- Holds a worm in adjustable mesh with the wheel of a camera pan drive. Datum: the wheel's axis; x runs along the worm, y toward it, heights from the worm's axis.
- Worm: at y = 38 mm, thread 13.6 mm across, fitted endways with its bearings (sealed, 15 mm outside, 5 mm wide, far faces at x = ±25 mm).
- Wheel: 66.4 mm across, 8 mm wide, centred at height 0.
- Gear case: a 3 mm wall round the wheel, 34.5 mm inside radius, from floor to deck. It is open toward the worm, where this part closes it; its ends reach y = 26.5 mm at x = ±26 mm.
- Hub above the wheel: radius 28 mm up to +9.5 mm, then 26.5 mm.
- Deck at +15 mm, which carries this part; floor at −11 mm.
- In the deck: a 5 mm dowel at (−46, 41) and an eccentric with an 8 mm cam, 0.6 mm throw, at (42, 42). Dowel and cam stand 2.9 mm out; the eccentric's hexagon, 4 mm across flats, reaches 7.9 mm. Three M4 threads at (−48, 32), (43, 33) and (43, 52.5).
- Motor bracket: slides on this part to tension a belt, with two M3 screws at (−35.5, 50) and (−48.5, 58); motor axis at y = 62 mm and height 0. The motor is 25 mm across and reaches from x = −29 to 36 mm; the belt, 4 mm wide, runs at x = −41 mm.
- Loads: 250 N along the worm, 91 N away from the wheel.
- Grease must stay off the belt. 60 a year.

Both bearing seats must share one axis, so I make the carrier in one piece and bore them in line from one end. The near seat is a through bore of 15.01 mm, which the 13.6 mm worm passes. The far one ends at a shoulder with a 13 mm hole, which takes thrust. Two M2.5 threads at the open end hold a cap.

It is milled from 6061-T6: a 4.5 mm flange against the deck, with two cheeks 9 mm thick. A 2.5 mm wall behind the worm keeps grease from motor and belt, the far bearing's seal holds it back at the 13 mm hole beside the belt, and the underside stays 0.5 mm above the floor.

For the mesh, the flange has a round socket on the dowel and a slot for the cam, both 3 mm deep. Three slotted holes for M4 screws allow 0.6 mm of swing each way and then lock it. Two M3 threads in one wing take the motor's bracket. An arc of 29 mm radius clears the hub.

The part in CadQuery (millimetres):

```python
"""Worm carrier. x and y count from the wheel's axis; z = 0 lies 21 below the worm's axis, and the deck is at z = 36."""

import math
import cadquery as cq

EDGE = 0.3
TAP_DRILL = {2.5: 2.05, 3: 2.5, 4: 3.3, 5: 4.2, 6: 5.1, 6.35: 5.1, 9.525: 8}
CLEAR = {2.5: 2.9, 3: 3.4, 4: 4.5, 5: 5.5, 6: 6.6}
SLIP = 0.05
DECK_Z = 36
CENTRES, WORM_Z = 38, 21
WORM_SHOULDER = 20
HUB_FLANGE_R = 28
BALL_D = 15
BALL_W = 5
BALL_END, BALL_SEAT_D = WORM_SHOULDER + BALL_W, BALL_D + 0.01  # seats H7: the outer rings slide in by hand
CHEEK_IN, CHEEK_OUT, CHEEK_HALF, SHOULDER_D, BACK_WALL = 20, 29, 10.5, 13, 2.5
FLANGE_Z = WORM_Z + CHEEK_HALF
FLANGE_ENDS, FLANGE_CORNER = (-53.5, 48), 4.5
MOTOR_WING, SCREW_WING = (-29.5, 63.5), (38, 58)  # inner corners of the flange's two wings
CARRIER_SCREWS = ((-48, 32), (43, 33), (43, 52.5))
PIVOT, ECCENTRIC = (-46, 41), (42, 42)  # the eccentric swings the carrier about the pivot, 0.3 each way at the mesh
PIVOT_D = 5
SEAT_DEEP = 3
CAM_D = 8
THROW = 0.6
HEX_HOLE_D = 6.2
CAP_SCREWS = ((7.3, 7.3), (-7.3, -7.3))
CHEEK_TAP, CHEEK_DRILL = 6.3, 7.2
PLATE_SCREWS = ((-35.5, 50), (-48.5, 58))  # upright, one on each side of the belt


def cheek(x):
    """A workplane on the worm's axis, with z along the worm and y up."""
    return cq.Workplane(cq.Plane(origin=(x, CENTRES, WORM_Z), xDir=(0, 1, 0), normal=(1, 0, 0)))


def tapped(size, thread_depth, depth):
    """A blind hole down from the origin, with its drill point, and its thread at the major diameter."""
    r = TAP_DRILL[size] / 2
    return (
        cq.Workplane("XZ")
        .polyline([(0, 0), (size / 2, 0), (size / 2, -thread_depth), (r, -thread_depth), (r, -depth),
                   (0, -depth - r / math.tan(math.radians(70)))])
        .close()
        .revolve(360, (0, 0), (0, 1))
    )


def flange():
    (left, right), near, far = FLANGE_ENDS, CENTRES - CHEEK_HALF, CENTRES + CHEEK_HALF
    plane = cq.Workplane("XY", origin=(0, 0, FLANGE_Z))
    hub = plane.circle(HUB_FLANGE_R + 1).extrude(DECK_Z - FLANGE_Z)
    return (
        cq.Workplane("XY", origin=(0, 0, FLANGE_Z))
        .polyline([(left, near), (right, near), (right, SCREW_WING[1]), SCREW_WING, (SCREW_WING[0], far),
                   (MOTOR_WING[0], far), MOTOR_WING, (left, MOTOR_WING[1])])
        .close()
        .extrude(DECK_Z - FLANGE_Z)
        .edges("|Z")
        .fillet(FLANGE_CORNER)
        .cut(hub)
    )


def worm_room():
    """Open toward the wheel; the wall behind the worm keeps its grease off motor and belt."""
    return (
        cq.Workplane("XY", origin=(0, CENTRES - CHEEK_HALF / 2 - BACK_WALL, 0))
        .box(2 * CHEEK_IN, 3 * CHEEK_HALF, FLANGE_Z, centered=(True, True, False))
        .edges("|Z")
        .fillet(FLANGE_CORNER)
    )


cheeks = cq.Workplane("XY", origin=(0, CENTRES, WORM_Z)).box(2 * CHEEK_OUT, 2 * CHEEK_HALF, 2 * CHEEK_HALF)
carrier = flange().union(cheeks).cut(worm_room())

carrier = (
    carrier.copyWorkplane(cq.Workplane("XY", origin=(0, 0, DECK_Z)))
    .pushPoints(CARRIER_SCREWS)
    .slot2D(2 * THROW + CLEAR[4], CLEAR[4], 90)
    .cutBlind(FLANGE_Z - DECK_Z)
    .pushPoints([ECCENTRIC])
    .circle(HEX_HOLE_D / 2)
    .cutBlind(FLANGE_Z - DECK_Z)
    .pushPoints(PLATE_SCREWS)
    .circle(3 / 2)
    .cutBlind(FLANGE_Z - DECK_Z)
    .pushPoints([PIVOT])
    .circle((PIVOT_D + SLIP) / 2)
    .cutBlind(-SEAT_DEEP)
    .pushPoints([ECCENTRIC])
    .slot2D(2 * THROW + CAM_D + SLIP, CAM_D + SLIP)
    .cutBlind(-SEAT_DEEP)
)

# seats for two 719/6 bearings, each with its lead-in
carrier = carrier.cut(cheek(-BALL_END).circle(BALL_SEAT_D / 2).extrude(BALL_END + CHEEK_OUT))
carrier = carrier.cut(cheek(-BALL_END).circle(SHOULDER_D / 2).extrude(BALL_END - CHEEK_OUT))
for x in (-CHEEK_IN, CHEEK_OUT):
    lead_in = cq.Solid.makeCone(BALL_SEAT_D / 2, BALL_SEAT_D / 2 + EDGE, EDGE,
                                cq.Vector(x - EDGE, CENTRES, WORM_Z), cq.Vector(1, 0, 0))
    carrier = carrier.cut(cq.Workplane(obj=lead_in))

cap_hole = tapped(2.5, CHEEK_TAP, CHEEK_DRILL).val()
carrier = carrier.cut(
    cheek(CHEEK_OUT).pushPoints(CAP_SCREWS).eachpoint(lambda loc: cap_hole.moved(loc), useLocalCoordinates=True)
)

result = carrier
```
